Fan filter units under the roof of a wafer cleaner blow clean air down. Each hangs from two cross members between the frame's top rails.

- The rails' inner faces are 623.5 mm apart; they are 50 mm high.
- Measured from one inner face, the unit's M6 screws lie at 61.75 and 561.75 mm. They go down into threads in its top.
- The unit's top lies 10 mm above the rails' underside and 40 mm below the roof sheet. Member and screw heads must fit into those 40 mm.
- The unit's air intake, a ring 340 mm across, rises to the roof. Its edge is 90 mm or more from the hanger's centre line.
- The heavier unit weighs 19 kg.
- Four per machine, so 48 a year. Clean room.

There are only 40 mm between unit and roof, so the frame's 50 mm tube won't fit. A flat bar does: 6 mm thick, with screw heads of 6 mm on top, it uses 12.

The load is small. Each of a hanger's two screws carries a quarter of 19 kg, or 47 N, only 61.75 mm from the rail. That and the bar's own 1.5 kg bend its middle with 4 N m, and a section of 50 x 6 mm sees 4000 / 300 = 13 MPa. It would sag about 1.1 mm if the ends were hinged; they are welded, so it will be less.

I saw the bar from 304 flat stock to 623.5 mm, drill it and weld it between the rails. Two plain holes of 6.6 mm are all it needs, because the threads are in the filter unit. At 50 mm wide it stays 65 mm clear of the intake ring.

The model, in FreeCAD:

```python
"""Filter hanger. y = 0 lies midway between the rails, 311.75 mm from each inner face; z = 0 is the underside, which lies on the filter unit's top."""

import FreeCAD as App
import Part
from FreeCAD import Vector


def both(half, about=0):
    """The two places that lie half to each side."""
    return (about - half, about + half)


CLEAR = {3: 3.4, 4: 4.5, 5: 5.5, 6: 6.6, 8: 9, 10: 11, 12: 13.5, 16: 18}
SKIN = 1.5
MAIN_D = 1400
TUBE = 50
FRONT_Y, MID_Y = SKIN, (MAIN_D - TUBE) / 2
BAY_D = MID_Y - FRONT_Y - TUBE
FFU_SCREW_Y = both(250)


def make_filter_hanger():
    hanger = Part.makeBox(TUBE, BAY_D, 6, Vector(-TUBE / 2, -BAY_D / 2, 0))
    holes = [Part.makeCylinder(CLEAR[6] / 2, 6, Vector(0, y, 0)) for y in FFU_SCREW_Y]
    return hanger.cut(holes)


result = make_filter_hanger()
Part.show(result)
```
